Background: a suspension arm on a hospital robot rocks a few degrees about a fixed pin, thousands of times a day, close to a floor that is mopped. We need that pin.

Measure along its axis from the outer face of the arm's first bush.
- The arm has two plain polymer bushes, 14 mm bore, 12 mm long. Their outer flange faces, 22 mm across, lie at 0 and 51 mm.
- The pin is held at one end only, by an aluminium post 19.05 mm thick with a 14 H7 through hole. The post's near face is at -2 mm, and nothing may stand out of its far face.
- The arm needs 0.2 to 0.5 mm of end play and must come off for service without disturbing the pin in its post.
- Bending where the pin enters the post is 26 N m in the hardest braking; knocks at sills can double it.
- 2,000 a year.

Wet floors and polymer bushes call for a smooth shaft that doesn't rust, so I turn it from 303 stainless bar, which also cuts freely. At the post's face the 14.05 mm spigot has 272 mm3, so 26 N m gives 96 MPa, and a doubled knock about 190, still under the steel's yield of some 240.

The spigot is 14.05 mm, a press fit in the H7 hole, and 18.5 mm long, so it ends 0.55 mm inside the post. A 2 mm collar stops the pressing at the right depth and gives the first bush's flange a face to run on. It keeps the bar's own 19.05 mm diameter, so it isn't turned.

The journal is 13.94 mm, for 0.06 mm of play, and 51.3 mm long. A washer clamped on its end by an M6 screw thus leaves 0.3 mm of end play, and the arm comes off the pin with that one screw. The thread is 13 mm deep.

The part in CadQuery (millimetres):

```python
"""Rocker pin. z = 0 is the collar's face toward the rocker; the spigot is pressed into the post."""

import math
import cadquery as cq

AXLE_X = 153
CHEEK_X = 104
PIN_D, PIN_PLAY, PIN_TIGHT, PIN_COLLAR, PIN_FLOAT = 14, 0.06, 0.05, 2, 0.3
ROCKER_POST_T = 19.05
BUSH_FLANGE = 1
POST_D = 19.05


def tan(degrees):
    return math.tan(math.radians(degrees))


def bore(d, deep, thread, thread_deep):
    """A drilled hole that runs down from z = 0, with its point; tapped at its mouth."""
    mouth = [(thread / 2, 0), (thread / 2, -thread_deep), (d / 2, -thread_deep)]
    return turned([(0, 0), *mouth, (d / 2, -deep), (0, -deep - d / 2 / tan(59))])


def turned(profile):
    """A solid of revolution about z from (radius, z) corners."""
    return cq.Workplane("XZ").polyline(profile).close().revolve(360, (0, 0, 0), (0, 1, 0))


PIN_JOURNAL, PIN_SPIGOT, PIN_THREAD = AXLE_X - CHEEK_X + 2 * BUSH_FLANGE + PIN_FLOAT, ROCKER_POST_T - 0.55, 13

r, tight, bar, end = (PIN_D - PIN_PLAY) / 2, (PIN_D + PIN_TIGHT) / 2, POST_D / 2, -PIN_COLLAR - PIN_SPIGOT
pin = turned([
    (0, end), (tight - 0.8, end), (tight, end + 0.8), (tight, -PIN_COLLAR),
    (bar, -PIN_COLLAR), (bar, 0), (r, 0),
    (r, PIN_JOURNAL - 0.8), (r - 0.8, PIN_JOURNAL), (0, PIN_JOURNAL),
])
pin = pin.cut(bore(5, PIN_THREAD + 3, 6, PIN_THREAD).translate((0, 0, PIN_JOURNAL)))

result = pin
```
